The control panel of our cable reel carries a mains switch, two knobs and an emergency stop. Their backs need a cover inside the reel, against stray cables and fingers. Zero is the middle of the panel's back face.

The panel is 84 mm high. Its end flanges stand 326 mm apart inside and reach 22 mm back. It has clearance holes for M3 screws at x -155, 0 and 155, y ±37.5. The screws go in from the front, and nobody can reach behind once the cover is in. The stop switch is the deepest control, at 45 mm. All controls lie within y ±22. Cables arrive at the left end.

Behind the panel a moving cable guide and a power unit leave room for y ±36, 58 mm deep. Mains wires run inside, so the cover needs its own M4 earth point. Indoors, some damp. 240 a year.

It is a light cover with straight sides, so I laser-cut it from 2 mm 5052 and bend it to a hat. The alloy takes tight bends and conducts well to earth. Four parallel bends make the hat, and its two end flaps take one more bend each, across the others, with no welding.

The hat is 60 mm wide outside and 53 mm deep. That leaves 6 mm behind the stop switch and stays inside the 72 × 58 mm that the guide and the power unit leave free. Its two rims lie flat on the panel's back and end flush with the panel, 84 mm overall.

It is 319 mm long and slips between the panel's flanges with 3.5 mm at each end. Plain open ends would fail to keep fingers out: the flanges cover only the first 22 of the 51 mm inside, and the 56 × 29 mm left open at each end would let a finger in toward the mains switch. So each end has a flap 50 mm wide, bent up from the bottom to 21 mm high overall. That leaves a 10 mm slot behind the flange, or 10.8 mm on the slant across the 3.5 mm gap to the flap's rounded edge: enough for the cables, but not for a 12 mm test finger. The flaps' edges are rounded by 0.8 mm, as the cables cross the left one. Notches of 5 mm at the bottom's corners keep the flaps' bends clear of the walls'.

Six 4.2 mm holes in the rims take self-clinching M3 nuts, because no hand can hold a loose nut. They sit 4.5 mm from the rims' edges, and the outer four as close to the ends, where M3 clinch nuts ask for 4.8 mm. So a fixture holds those edges while the nuts are pressed in; left free, they would bulge. A 5.4 mm hole in the bottom, at x -135 near the cable entry, takes an M4 clinch nut for the earth lug.

CAD program (build123d, mm):

```python
"""Control box. Here z = 0 is the panel's front face, 2 mm in front of the brief's zero; z points out of the panel's front."""

from functools import cache
from build123d import *

X, Y, Z = Vector(1, 0, 0), Vector(0, 1, 0), Vector(0, 0, 1)
CUT = Mode.SUBTRACT
SIDES = (1, -1)
CLINCH = {3: (4.2, 6.3), 4: (5.4, 7.9)}  # self-clinching nuts: hole and body
REEL_W = 390
BAR = 30
INNER_X = REEL_W / 2 - BAR
SHEET_T = 2
CONSOLE_H = 84
CONSOLE_DEPTH = 54
CONSOLE_SCREWS = ((-155, 0, 155), 37.5)
BOX_EARTH_X = -135
BOX_FLAP = (50, 21)  # width and overall height of the flaps that keep fingers out of its ends


def at(point, way=Z, x=None):
    """A place whose z points along way."""
    return Location(Plane(Vector(point), x_dir=x, z_dir=way))


def both_sides(half):
    return [*half, *[(-c[0], *c[1:]) for c in half[::-1]]]


def prism(face, span, axis="z", mode=Mode.ADD):
    """Extrudes a face over span; its u and v are y and z along x, x and z along y, x and y along z."""
    plane, way = {"x": (Plane.YZ.offset(span[0]), X), "y": (Plane.XZ.offset(-span[0]), Y), "z": (Plane.XY.offset(span[0]), Z)}[axis]
    return extrude(plane * face, span[1] - span[0], way, mode=mode)


def plus_minus(half, centre=0):
    return centre - half, centre + half


def rods(d, points, way, length, mode=Mode.ADD):
    with Locations(*[at(p, way) for p in points]):
        Cylinder(d / 2, length, align=(Align.CENTER, Align.CENTER, Align.MIN), mode=mode)


def holes(d, points, way, depth):
    rods(d, points, way, depth, CUT)


def bent(points, thickness, span, axis):
    """A sheet bent along its middle line, with an inside radius of one thickness."""
    with BuildSketch() as section:
        with BuildLine():
            FilletPolyline(*points, radius=1.5 * thickness)
        trace(line_width=thickness)
    for face in section.faces():
        prism(face, span, axis)


CONSOLE_HOLES = [(x, s * CONSOLE_SCREWS[1]) for x in CONSOLE_SCREWS[0] for s in SIDES]


@cache
def make_control_box():
    t, half = SHEET_T, CONSOLE_H / 2
    half_hat = [(half, -1.5 * t), (29, -1.5 * t), (29, -CONSOLE_DEPTH)]
    end, relief, (flap_w, flap_h) = INNER_X - 5.5, 2.5 * t, BOX_FLAP
    flap_top = flap_h - CONSOLE_DEPTH - t / 2
    with BuildPart() as box:
        bent(both_sides(half_hat), t, plus_minus(end), "x")
        with Locations(*[(s * end, 0, -CONSOLE_DEPTH - t / 2) for s in SIDES]):  # notches keep the flaps' bends clear of the walls'
            Box(2 * relief, CONSOLE_H, 2 * relief, mode=CUT)
        bent(both_sides([(end - t / 2, flap_top), (end - t / 2, -CONSOLE_DEPTH)]), t, plus_minus(flap_w / 2), "y")
        fillet(box.edges().filter_by(Axis.Y).filter_by_position(Axis.Z, flap_top - 0.1, flap_top + 0.1), 0.8)  # cables cross the left flap's edge
        holes(CLINCH[3][0], [(*p, -t) for p in CONSOLE_HOLES], -Z, t)  # a fixture holds the rims' edges while the nuts are pressed in
        holes(CLINCH[4][0], [(BOX_EARTH_X, 0, -CONSOLE_DEPTH - t / 2)], Z, t)
    return box.part


result = make_control_box()
```
